In a robot's wrist this shaft carries power from a belt pulley to a mitre gear, at up to 5250 rpm and 5.7 N m. Measured along it from the point where the gear axes meet, the gear's hub ends at 30 mm, two 12 x 28 x 8 mm ball bearings span 31 to 143 mm over their outer faces, and a 27 mm long pulley starts at 144 mm; 1 mm shims fill the gaps. Gear and pulley have 12 mm bores with keyways for 4 x 4 x 14 mm keys. A lip seal for a 16 mm shaft sits from 42 to 47 mm and keeps gear grease off the belt. Nothing may come nearer than 10 mm to the meeting point. The belt pulls with up to 600 N, 17.5 mm into the pulley. The surrounding sleeve has a 22 mm bore. 800 a year.

The seal asks for 16 mm and the bearings for 12 mm, so the shaft is turned from 16 mm bright bar of 42CrMo4 and only its ends are cut down. The thick middle gives both inner rings a shoulder.

The highest stress is at the pulley's keyseat, about 16.5 mm from the belt. Counting only a 9.5 mm core under the 2.5 mm deep seat, 600 x 16.5 / 84 = 118 MPa in reversed bending, which tempered 42CrMo4 bears.

At 5250 rpm the lip rubs at π x 0.016 x 87.5 = 4.4 m/s. Its land is therefore hardened and ground, over 8.5 mm only, and a cone leads the lip on.

The bearing seats are 12.01 mm for a light press. The ends are 11.98 mm, so gear and pulley slide on. The shaft starts 12 mm from the meeting point and ends 1 mm inside the pulley.

CAD program (build123d, mm):

```python
"""Drive shaft."""

import math
from build123d import *

RELIEF = 0.1  # ground off the diameter at the seal's land
HUB_SLIP, BEARING_PRESS = 0.02, 0.01
LEAD = 0.5  # chamfer on turned edges
KEYS = {35: (10, 8, 32), 22: (6, 6, 28), 14: (5, 5, 22), 12: (4, 4, 14)}  # DIN 6885 A, by shaft
KEY_SUNK = {35: 5, 22: 3.5, 14: 3, 12: 2.5}
SPINDLE_SEAL = (16, 24, 5)
SEAL_LEADS = {16: (1, 2.5), 35: (1.6, 4), 45: (1.8, 4), 50: (2, 5), 55: (2, 4), 60: (2, 5), 72: (2, 3.5), 80: (2.2, 3), 150: (3.5, 7)}
SHAFT_D, SHAFT_SHOULDER = 12, SPINDLE_SEAL[0]
BEARING, SHIM = (12, 28, 8), (12, 16, 1)  # 6001, with two rubber seals
MITRE_BACK = 30
MITRE_KEY_Z, PULLEY_KEY_Z = 21, 8
BELT_W = 9
PULLEY_HUB_L = 8
PULLEY_RIM = 1.25
PULLEY_PLAY = 1.5
WRIST_BELT_W = 15
QUILL_START, SHAFT_START = MITRE_BACK + SHIM[2], 12  # from the apex of the mitre pair
SEAL_LAND = 8.5
DRIVE_SPAN = 112


def outline(corners, plane=Plane.XY):
    """A polygon; a corner with a third number is rounded to that radius."""
    flat = [corner[:2] for corner in corners]
    clockwise = sum(a[0] * b[1] - a[1] * b[0] for a, b in zip(flat, flat[1:] + flat[:1])) < 0
    with BuildSketch(plane) as shape:
        Polygon(*(flat[::-1] if clockwise else flat), align=None)
        for x, y, *radius in corners:
            if radius:
                fillet(shape.vertices().sort_by_distance((x, y, 0))[0], radius[0])
    return shape.sketch


def broken(profile, *corners):
    """The profile with a lead-in chamfer at each of these corners, given by their places in it."""
    points = []
    for k, corner in enumerate(profile):
        if k in corners:
            for other in (profile[k - 1], profile[(k + 1) % len(profile)]):
                step = LEAD / math.dist(corner[:2], other[:2])
                points.append((corner[0] + (other[0] - corner[0]) * step, corner[1] + (other[1] - corner[1]) * step))
        else:
            points.append(corner)
    return points


def spin(profile, plane=Plane.XY, mode=Mode.ADD):
    """Revolves a profile of (radius, height) about the plane's normal."""
    upright = Plane(plane.origin, x_dir=plane.x_dir, z_dir=-plane.y_dir)
    return revolve(outline(profile, upright), Axis(plane.origin, plane.z_dir), mode=mode)


def pulley_start(span):
    return QUILL_START + span + SHIM[2]


def pulley_length(belt_w):
    return PULLEY_HUB_L + 2 * PULLEY_RIM + belt_w + PULLEY_PLAY


def shaft_profile(span, ground=RELIEF):
    r, seat, shoulder, land = (SHAFT_D - HUB_SLIP) / 2, (SHAFT_D + BEARING_PRESS) / 2, SHAFT_SHOULDER / 2, (SHAFT_SHOULDER - ground) / 2
    near, far, end = QUILL_START, QUILL_START + span, pulley_start(span) + pulley_length(WRIST_BELT_W if span == DRIVE_SPAN else BELT_W) - 1
    start, (under, along) = near + BEARING[2], SEAL_LEADS[SHAFT_SHOULDER]
    run_out = [(land, start + SEAL_LAND), (shoulder, start + SEAL_LAND)] if ground else []
    return broken([(0, SHAFT_START), (r, SHAFT_START), (r, near - 0.5), (seat, near), (seat, start), (shoulder - under, start), (land, start + along), *run_out,
                   (shoulder, far - BEARING[2]), (seat, far - BEARING[2]), (seat, far), (r, far + 0.5), (r, end), (0, end)], 1, 11 + len(run_out))


def key_plane(shaft_d, z):
    """The floor of a keyseat."""
    return Plane((shaft_d / 2 - KEY_SUNK[shaft_d], 0, z), x_dir=(0, 0, 1), z_dir=(1, 0, 0))


def shaft_keys(span):
    return [MITRE_KEY_Z, pulley_start(span) + PULLEY_KEY_Z]


def keyseat(shaft_d, z):
    add(key(shaft_d).moved(key_plane(shaft_d, z).location), mode=Mode.SUBTRACT)


def key(shaft_d):
    width, height, length = KEYS[shaft_d]
    with BuildPart() as bar:
        with BuildSketch():
            SlotOverall(length, width)
        extrude(amount=height)
    return bar.part


span = DRIVE_SPAN

with BuildPart() as rod:
    spin(shaft_profile(span))
    for z in shaft_keys(span):
        keyseat(SHAFT_D, z)

result = rod.part
```
